Fitters reach for this motor soon after it stops, when its body can still be near 100 °C. It therefore needs a hot-surface warning in the form that ISO 7010 sets for warning signs.

The sign goes on the painted, flat top of the body, close to the end where hands arrive first. The free area there is 50 mm wide and runs from 11 to 48 mm behind the mounting face. It must stay on through heat, splashes and wiping with oily rags, and be easy to see from arm's length. 500 a year.

ISO 7010 gives warning signs a triangle with equal sides. Here the sides are 36 mm before the corners are rounded, about 31 mm in height. That uses most of the 37 mm available lengthwise, so the symbol is as large as the place sensibly allows.

The corners have a 1.5 mm radius. Points of 60 degrees would lift first when the surface is wiped.

It is self-adhesive PET film, 0.25 mm thick, laser-cut to shape. The film bonds to the flat paint without screws and stands too little above it to catch a rag.

A blank triangle warns nobody of heat, so before it is cut the film is printed with the hot-surface sign, W017 in ISO 7010: black symbol and black border on yellow, in ink that withstands 100 °C and oil. The sign's top lies at the tip that points to the rear, so it reads upright from the shaft end.

CAD program (FreeCAD, mm):

```python
"""Warning label.

The origin is the triangle's centre, on the paint, 23.5 mm behind the mounting face. +Y points to the motor's rear, and so does the tip.
The film is printed with ISO 7010 W017 before it is cut, the sign's top at the tip; the print is left undrawn.
"""

import math
import FreeCAD as App
import Part
from FreeCAD import Vector

LABEL_T = 0.25
WARNING_SIDE = 36
WARNING_CORNER = 1.5


def polar(radius, angle):
    return radius * math.cos(math.radians(angle)), radius * math.sin(math.radians(angle))


WARNING = [Vector(*polar(WARNING_SIDE / math.sqrt(3), a), 0) for a in (90, 210, 330)]

flat = Part.Face(Part.makePolygon(WARNING + WARNING[:1]))
film = flat.extrude(Vector(0, 0, LABEL_T))
corners = [e for e in film.Edges if abs(e.CenterOfMass.z - LABEL_T / 2) < 1e-4]
film = film.makeFillet(WARNING_CORNER, corners)

result = film
Part.show(result)
```
